Three thin servos move the control surfaces of our drone: one in each wing and one in the fin. Each needs a nest bonded into foam. I want a single part for all three places, so 900 a year.

Datum: middle of the nest's width, in the plane of the servo's arm and level with its output axis; z is toward the inside of the wing. The case is 30 × 30 × 10 mm and starts 4 mm behind the arm's plane. The output lies 7.5 mm to one side of centre, left or right depending on the place. The arm is 2 mm thick, points out through the skin and swings up to 42° each way.

A foam pad, 24 × 24 × 1 mm, goes behind the case. A flat cover at z −5 holds the servo in, with 2.2 mm tapping screws at x ±20.3, y −34.5 and 3.5. The lead leaves at the end away from the arm.

The fin allows 50 × 48 mm and a depth of 14 mm from the skin. Peak servo torque is 0.9 N m.

Left and right differ only in where the output sits, so I make every opening symmetric about the centre. One piece then serves all three places.

It measures 47 × 45 mm and is 11.7 mm deep, which fits the fin. The pocket gives the case 0.2 mm of play on each side. Its back and the cover take the 0.9 N m: about 30 N over the 30 mm case. Behind the case is 0.7 mm of room for the 1 mm pad. The cover squeezes the pad by 30%, which stops rattling without tight tolerances. A 1 mm back closes the pocket against the foam.

A slot 35 mm long gives the arm room on either side. The lead has a way out through the opposite end, 24 mm wide.

Pilot holes of 1.7 mm, 7 mm deep, take the cover's screws. Between them the side walls are hollowed out to save mass.

Printed PA12 bonds well, holds these small screws and needs no mould.

The part in build123d (millimetres):

```python
"""Servo frame."""

from build123d import *

SLIP = 0.2
THIN_L = 30
THIN_H = 30
THIN_T = 10
THIN_STANDOFF = 4
NEST_L = 47
NEST_Y = (-38, 7)
NEST_SCREW_X = 20.3
NEST_SCREW_Y = (-34.5, 3.5)
PAD_ROOM = 0.7
NEST_TOP = THIN_T / 2 + 1.7
PILOT_SMALL = 1.7


def slab(x0, x1, y0, y1, z0, z1):
    return Solid.make_box(x1 - x0, y1 - y0, z1 - z0, Plane((x0, y0, z0)))


def rod(d, start, end):
    way = Vector(end) - Vector(start)
    return Solid.make_cylinder(d / 2, way.length, Plane(start, z_dir=way))


def outline(points, radius=0.0):
    """A polygon whose corners are rounded by radius, or by a point's third number."""
    with BuildSketch() as shape:
        area = sum(a[0] * b[1] - a[1] * b[0] for a, b in zip(points, [*points[1:], points[0]]))
        Polygon(*[p[:2] for p in points[::1 if area > 0 else -1]], align=None)
        for p in points:
            if r := p[2] if len(p) > 2 else radius:
                fillet(shape.vertices().sort_by_distance((p[0], p[1], 0))[0], r)
    return shape.sketch.face()


def box_corners(x0, x1, y0, y1):
    return [(x0, y0), (x1, y0), (x1, y1), (x0, y1)]


def upright(points, z0=-40, z1=40, radius=0.0):
    """An outline in x and y, carried up from z0 to z1."""
    return Solid.extrude(Plane.XY.offset(z0) * outline(points, radius), (0, 0, z1 - z0))


def nest_corners(grow=0.0):
    return box_corners(-NEST_L / 2 - grow, NEST_L / 2 + grow, NEST_Y[0] - grow, NEST_Y[1] + grow)


def nest_screws():
    return [(x, y) for x in (-NEST_SCREW_X, NEST_SCREW_X) for y in NEST_SCREW_Y]


def nest_hollows():
    """Room for a thin servo, its arm, its lead and the cover's screws; the same for either hand."""
    top, x = THIN_T / 2, THIN_L / 2 + SLIP
    return [slab(-x, x, -THIN_STANDOFF - THIN_H - SLIP, SLIP - THIN_STANDOFF, -10, top + PAD_ROOM), slab(-17.5, 17.5, -2.2, 4, -10, top - 1),
            slab(-12, 12, -5, 0, -10, top - 1), slab(-12, 12, NEST_Y[0] - 3, NEST_Y[0] + 5, -2.5, 2.5),
            *(rod(PILOT_SMALL, (a, b, -10), (a, b, 2)) for a, b in nest_screws())]


with BuildPart() as frame:
    add(upright(nest_corners(), -THIN_T / 2, NEST_TOP, 2))
    add(nest_hollows(), mode=Mode.SUBTRACT)
    add([slab(x - 2.5, x + 2.5, NEST_SCREW_Y[0] + 4, NEST_SCREW_Y[1] - 7, -10, THIN_T / 2) for x in (-19.5, 19.5)], mode=Mode.SUBTRACT)

result = frame.part
```
